When the blower of our roof welder slides out of the seam, a roller in a fixed ramp slot swings it up 19 degrees. We need the arm that joins that roller to the blower's shaft.

Datum: the shaft's axis and the shoulder the arm sits against. Beyond the shoulder the shaft is 18.97 mm round with two flats 16.47 mm apart, facing up and down, corners R3, for 11.8 mm. The arm goes on from the far end, over a 16 mm neck. Beside it is a carriage that doesn't turn, its face 12.2 mm from the shoulder.

The roller's stud points up at the axis, 6 mm from the shoulder. It has an M6 thread whose tip ends 9 mm below the axis, and a hexagon face that seats 20 mm below it. The roller's middle is 30 mm down; the ramp plate's top is 27 mm down. The ramp slants 31.4 degrees to the shaft. Take 17 N m about the shaft as an estimated worst case. Quantity: 1,000 a year.

17 N m at a 30 mm lever is 567 N across the shaft on the roller, and the ramp's slant adds 346 N along the shaft, so the arm is C45, milled from flat bar with outline and seat in one clamping.

**Seat.** It is 19 mm round with flats 16.5 mm apart, 0.03 mm over the shaft, so it slides on by hand and hardly rocks. The R3 corners admit a 6 mm cutter. The ring round it has a 13 mm radius, which leaves 3.5 mm at the thinnest.

**Arm.** It is 12 mm thick, which leaves 0.2 mm to the carriage, and 14 mm wide, with R6 where it meets the ring. There 567 N × 16 mm on about 380 mm³ gives 24 MPa, and 346 N × 16 mm on about 325 mm³ the other way gives 17 MPa. Together that is 41 MPa at the worst corner, which is little for C45.

**Thread.** M6 runs from the tip right through to the seat, 11.75 mm long, so there is no blind end to tap. The stud stops about 0.8 mm short of the shaft's flat and can't push the arm off centre.

The tip lies 20 mm from the axis and swings clear of the ramp plate.

The part in FreeCAD (millimetres):

```python
"""Tilt arm. z runs along the shaft's axis from its shoulder; the arm points to -x, which is down in the machine."""

import math

import FreeCAD as App
import Part
from FreeCAD import Vector

LEFT = Vector(-1, 0, 0)
UP = Vector(0, 0, 1)

SHAFT_D = 20
ARM_W = 12
ARM_L = 20
ARM_SEAT_D, ARM_FLATS, ARM_FLAT_R = 19, 16.5, 3  # two flats on the shaft take the tilt arm's torque

HUB_R = 13
HALF_WIDTH = 7
CORNER_R = 1
NECK_R = 6


def arm_side(side):
    """One side of the arm's outline, from its end to the hub, and the point where it meets the hub."""
    # corner at the arm's end
    bend = CORNER_R * (1 - math.sqrt(0.5))
    end = Vector(-ARM_L, side * (HALF_WIDTH - CORNER_R), 0)
    corner = Vector(-ARM_L + bend, side * (HALF_WIDTH - bend), 0)
    start = Vector(-ARM_L + CORNER_R, side * HALF_WIDTH, 0)

    # fillet between the arm's side and the hub
    neck_y = HALF_WIDTH + NECK_R
    neck_x = -math.sqrt((HUB_R + NECK_R) ** 2 - neck_y ** 2)
    centre = Vector(neck_x, side * neck_y, 0)
    on_side = Vector(neck_x, side * HALF_WIDTH, 0)
    on_hub = centre * (HUB_R / (HUB_R + NECK_R))
    inward = (on_side - centre) + (on_hub - centre)
    neck = centre + inward * (NECK_R / inward.Length)

    edges = [
        Part.Arc(end, corner, start).toShape(),
        Part.LineSegment(start, on_side).toShape(),
        Part.Arc(on_side, neck, on_hub).toShape(),
    ]
    return edges, on_hub


def arm_plan():
    """The arm's outline: a round hub that runs into a straight arm."""
    upper, upper_end = arm_side(1)
    lower, lower_end = arm_side(-1)
    hub = Part.Arc(upper_end, Vector(HUB_R, 0, 0), lower_end).toShape()
    end = Part.LineSegment(
        Vector(-ARM_L, -HALF_WIDTH + CORNER_R, 0),
        Vector(-ARM_L, HALF_WIDTH - CORNER_R, 0)).toShape()
    return Part.Face(Part.Wire(upper + [hub] + lower[::-1] + [end]))


def arm_seat():
    """A round with two flats: the tilt arm's seat on the slide shaft."""
    section = Part.makeCylinder(ARM_SEAT_D / 2, ARM_W)
    flats = Part.makeBox(ARM_FLATS, SHAFT_D, ARM_W, Vector(-ARM_FLATS / 2, -SHAFT_D / 2, 0))
    section = section.common(flats).Solids[0]
    upright = [e for e in section.Edges
               if e.BoundBox.ZLength > ARM_W / 2
               and abs(abs(e.CenterOfMass.x) - ARM_FLATS / 2) < 0.01]
    return section.makeFillet(ARM_FLAT_R, upright)


arm = arm_plan().extrude(UP * ARM_W)
arm = arm.cut(arm_seat())
arm = arm.cut(Part.makeCylinder(6 / 2, ARM_L, Vector(0, 0, ARM_W / 2), LEFT))

result = arm.removeSplitter()
Part.show(result)
```
